- Joins a lift motor to the front end of a tubular boom on a drone.
- Datum: where the motor's vertical axis crosses the boom's horizontal axis.
- Boom: carbon tube, 16 mm outside and 14 inside. Its end is 24 mm behind the datum. Two 3.2 mm holes cross it from side to side, 29 and 39 mm behind the datum and 2.5 mm below its axis; a plastic filler in its lower half keeps the leads off the bolts.
- Motor: it hangs below the mount. Its round foot, 41 mm across, seats 6 mm above the datum and has four M3 threads, 7 mm deep, on a 25 mm circle. Its bell, 42 mm across, turns from 3 mm below the datum downward.
- Three motor leads, each 3.6 mm thick, run from beside the foot into the tube.
- Load: 32 N upward on the motor's axis and 0.8 N m about it. The motor must not turn or tilt on the boom.
- Vibration at 110 Hz and more; rain; -10 to 60 °C.
- 300 a year.

The motor must stay square to the boom under vibration, so plate and socket are one piece of milled 6061-T6, tumbled and anodised.

The plate is a 41 mm disc, 5 mm thick, with a 20 mm neck that runs back to the socket. Where the neck meets the socket, 22 mm from the motor's axis, 32 N gives 704 N mm on a modulus of 83 mm³, or 8.5 MPa. Fillets of 5 mm lead the disc into the neck. Counterbores 3 mm deep sink the screw heads and leave 2 mm under them.

The socket's bore is 16.2 mm, with 0.1 mm a side for glue, and holds 19 mm of the tube. Its side walls are 1.9 mm thick. Two 3.2 mm cross holes, 10 mm apart, take bolts that fix the motor's angle and hold if the glue fails.

A 12 × 5.5 mm passage in the socket's front wall lets the three leads enter side by side, straight from the motor's foot.

CAD program (FreeCAD, mm):

```python
"""Motor mount. Keyhole plate with a socket that is bonded to the boom; two cross bolts clock and secure it."""

import math
import FreeCAD as App
import Part
from FreeCAD import Vector

MOUNT_TOP = 11
BOOM_D = 16
BOOM_STOP = 24
BOOM_SEAT = BOOM_D + 0.2
MOUNT_D, MOUNT_PLATE, MOUNT_NECK, MOUNT_BLOCK, MOUNT_BOTTOM = 41, 5, 20, (22, 43), -12
MOUNT_CORNER, MOUNT_BLEND = 3, 5
WIRE_WAY, WIRE_Z = (12, 5.5, 2.7), 3  # the leads lie side by side, level with the motor's foot
CROSS_BOLTS, CROSS_BOLT_Z = (29, 39), -2.5
LEAD_IN = 0.4
MOTOR_PCD = 25


def corners(size):
    return [(a * size[0] / 2, b * size[1] / 2) for a in (1, -1) for b in (1, -1)]


def on_circle(diameter):
    return corners((diameter / math.sqrt(2),) * 2)


def mouths(piece, d):
    """The round edges of that diameter."""
    return [e for e in piece.Edges if isinstance(e.Curve, Part.Circle) and math.isclose(e.Curve.Radius, d / 2, abs_tol=1e-6)]


def cross_holes():
    return [Part.makeCylinder(3.2 / 2, 2 * MOUNT_NECK, Vector(-MOUNT_NECK, -y, CROSS_BOLT_Z), Vector(1, 0, 0))
            for y in CROSS_BOLTS]


def mount_plan():
    r, half, far = MOUNT_D / 2, MOUNT_NECK / 2, MOUNT_BLOCK[1]
    x = half + MOUNT_BLEND
    centre = Vector(x, -math.sqrt((r + MOUNT_BLEND) ** 2 - x ** 2), 0)
    on_neck = Vector(half, centre.y, 0)
    on_disc = centre * (r / (r + MOUNT_BLEND))
    middle = centre + ((on_neck - centre) + (on_disc - centre)).normalize() * MOUNT_BLEND

    def other(p):
        return Vector(-p.x, p.y, p.z)

    end = Vector(half, -far, 0)
    edges = [
        Part.Arc(on_disc, Vector(0, r, 0), other(on_disc)).toShape(),
        Part.Arc(other(on_disc), other(middle), other(on_neck)).toShape(),
        Part.LineSegment(other(on_neck), other(end)).toShape(),
        Part.LineSegment(other(end), end).toShape(),
        Part.LineSegment(end, on_neck).toShape(),
        Part.Arc(on_neck, middle, on_disc).toShape(),
    ]
    return Part.Face(Part.Wire(edges))


def mount_side(x):
    near, far = MOUNT_BLOCK
    under = MOUNT_TOP - MOUNT_PLATE
    points = [(MOUNT_D, MOUNT_TOP), (-far, MOUNT_TOP), (-far, MOUNT_BOTTOM), (-near, MOUNT_BOTTOM), (-near, under),
              (MOUNT_D, under)]
    return Part.Face(Part.makePolygon([Vector(x, y, z) for y, z in points + points[:1]]))


plan = mount_plan().translated(Vector(0, 0, -20)).extrude(Vector(0, 0, 40))
side = mount_side(-MOUNT_D).extrude(Vector(2 * MOUNT_D, 0, 0))
bottom_edges = [e for e in side.Edges
                if abs(e.CenterOfMass.x) < 0.01 and abs(e.CenterOfMass.z - MOUNT_BOTTOM) < 0.01]
side = side.makeFillet(MOUNT_CORNER, bottom_edges)
mount = plan.common(side)

holes = []
for x, y in on_circle(MOTOR_PCD):
    holes.append(Part.makeCylinder(1.7, 20, Vector(x, y, MOUNT_TOP), Vector(0, 0, -1)))
    holes.append(Part.makeCylinder(3, 3, Vector(x, y, MOUNT_TOP), Vector(0, 0, -1)))
mount = mount.cut(holes)

mount = mount.cut(Part.makeCylinder(BOOM_SEAT / 2, 30, Vector(0, -BOOM_STOP, 0), Vector(0, -1, 0)))

width, height, radius = WIRE_WAY
wire_way = Part.makeBox(width, 30, height, Vector(-width / 2, -MOUNT_BLOCK[0] - 30, WIRE_Z - height / 2))
wire_way = wire_way.makeFillet(radius, [e for e in wire_way.Edges if e.BoundBox.YLength > 29])
mount = mount.cut(wire_way)

mouth = min(mouths(mount, BOOM_SEAT), key=lambda e: e.CenterOfMass.y)
mount = mount.makeChamfer(LEAD_IN, [mouth])
mount = mount.cut(cross_holes())

result = mount.removeSplitter()
Part.show(result)
```
